This is the swivel axis of a small front caster on a floor robot. Take the mouth of its bearing as datum: a plastic bore in the chassis, 4.1 mm at its far end and slightly wider at the mouth, runs 10.5 mm up from there, with 5 mm free above it. The caster's plastic body starts 0.2 mm below the mouth and has a 3.95 mm bore down to 7 mm, where the roller leaves 2.7 mm of height within 3.5 mm of the axis. The stem must turn with the body and never drop out when the robot is lifted. It carries about 7 N along its axis, and up to 30 N sideways, 21.5 mm below the mouth, when the wheels push the caster against a sill. Damp floors; 50,000 a year.

The sideways knock sets the diameter. 30 N at 21.5 mm bends the stem with 645 N mm at the bearing's mouth. In 4 mm steel that is 32 x 645 / (π x 4³) = 103 MPa, well within cold-worked C10C. At 3 mm it would be 243 MPa.

A headed pin suits the volume: the head is upset from wire with hardly any waste, and zinc plating keeps off rust. The head, 7 mm wide and 1.4 mm thick, bears on the body from below and clears the roller. The shank is 0.05 mm over the body's bore, so it is pressed in and turns with it.

Above the bearing a groove of 3.2 mm diameter and 0.65 mm width takes a standard retaining clip, which leaves about 0.2 mm between clip and boss. A 0.3 mm chamfer leads the tip in.

CAD program (CadQuery, mm):

```python
"""Caster stem. z points down, and the bearing's mouth lies at z = 58.5; the bearing's far end is at STEM_BOSS, the lower end of the body's bore at CASTER_BASE."""

import cadquery as cq

CASTER_BASE, STEM_BOSS = 65.5, 48

STEM_GROOVE = (STEM_BOSS - 0.85, STEM_BOSS - 0.2)  # DIN 6799 3.2
STEM_ENDS = (STEM_BOSS - 2.5, CASTER_BASE + 1.4)

pin = (
    cq.Workplane("XY", origin=(0, 0, STEM_ENDS[0]))
    .circle(4 / 2)
    .extrude(CASTER_BASE - STEM_ENDS[0])
    .edges("<Z")
    .chamfer(0.3)
)
head = (
    cq.Workplane("XY", origin=(0, 0, CASTER_BASE))
    .circle(7 / 2)
    .extrude(STEM_ENDS[1] - CASTER_BASE)
)
groove = (
    cq.Workplane("XY", origin=(0, 0, STEM_GROOVE[0]))
    .circle(7 / 2)
    .circle(3.2 / 2)
    .extrude(STEM_GROOVE[1] - STEM_GROOVE[0])
)

result = pin.union(head).cut(groove)
```
